Two steel levers of a pair of hand shears turn on this pivot, which also holds their faces together.

Heights run down from the upper lever's outer face, z = 0.

- Upper lever: z = 0 to -12, bore 9.525 mm H8, mouths chamfered 0.5 mm. It swings through 126° on the pivot.
- Lower lever: z = -12 to -24. The same bore runs to z = -18.5, then a hexagonal hole 8.1 mm across flats goes through.
- Thin lock nut, 5/16-24 UNF, 6.6 mm high, under z = -24. It is set from below with a single spanner and must keep its setting.
- Sideways load between the levers at z = -12: 4.9 kN. Pull along the axis: up to 2 kN.
- Wear of the faces must be taken up by the nut.
- Outdoor use, oiled now and then.
- Quantity: 10,000 a year.

Setting the nut with one spanner means the bolt must hold itself still, so a hexagon 8 mm across flats sits in the lower lever, with 3 mm engaged. Its corners measure 9.24 mm and pass through the upper bore. The round head, 14 mm across and 3.2 mm high, then needs no drive.

The journal is ground to 9.485 mm, which leaves at least 0.04 mm of play. It runs 17.5 mm down, past the joint between the levers, so the thread never sees the side load. Mean shear is 4,900 / 70.7 = 69 MPa. It stops 1 mm above the seat's floor, so the head can always be drawn down. A 0.3 mm fillet under the head clears the bore's chamfer.

The thread starts 1 mm inside the lower lever, which is the reserve for wear, and the 33 mm shank ends 2.4 mm beyond the nut.

At this volume the bolt is cold headed from 23MnB4 wire and thread rolled, then hardened to 34 HRC, ground and blackened.

The model, in CadQuery:

```python
"""Pivot bolt."""

import math

import cadquery as cq

INCH = 25.4
THREAD, PITCH = 5 / 16 * INCH, INCH / 24  # ASME B1.1 5/16-24 UNF
BORE = 3 / 8 * INCH
PLAY = 0.04
HEX_AF = 8
BOLT_HEAD_D, BOLT_HEAD_H, BOLT_HEAD_R = 14, 3.2, 1.3
JOURNAL_END, HEX_END, BOLT_L = 17.5, 21.5, 33  # from under the head; 1 of thread is left to take up wear
BOLT_STEP, BOLT_ROOT_R, BOLT_POINT = 0.4, 0.3, 0.6
THREAD_BLANK = THREAD - 0.65 * PITCH
THREAD_END = HEX_END + BOLT_STEP + PITCH

head, journal, neck, thread = BOLT_HEAD_D / 2, (BORE - PLAY) / 2, THREAD_BLANK / 2, THREAD / 2
bolt = (
    cq.Workplane("XZ")
    .moveTo(0, BOLT_HEAD_H)
    .lineTo(0, -BOLT_L)
    .lineTo(thread - BOLT_POINT, -BOLT_L)
    .lineTo(thread, BOLT_POINT - BOLT_L)
    .lineTo(thread, -THREAD_END)
    .lineTo(neck, -THREAD_END)
    .lineTo(neck, -HEX_END - BOLT_STEP)
    .lineTo(HEX_AF / 2, -HEX_END)
    .lineTo(HEX_AF / 2, -JOURNAL_END)
    .lineTo(journal, -JOURNAL_END)
    .lineTo(journal, -BOLT_ROOT_R)
    .tangentArcPoint((BOLT_ROOT_R, BOLT_ROOT_R))
    .lineTo(head - BOLT_ROOT_R, 0)
    .tangentArcPoint((BOLT_ROOT_R, BOLT_ROOT_R))
    .lineTo(head, BOLT_HEAD_H - BOLT_HEAD_R)
    .tangentArcPoint((-BOLT_HEAD_R, BOLT_HEAD_R))
    .close()
    .revolve(360, (0, 0, 0), (0, 1, 0))
)
hexagon = (
    cq.Workplane("XY")
    .workplane(offset=-HEX_END)
    .polygon(6, HEX_AF / math.cos(math.pi / 6))
    .extrude(HEX_END - JOURNAL_END)
)

result = bolt.union(hexagon)
```
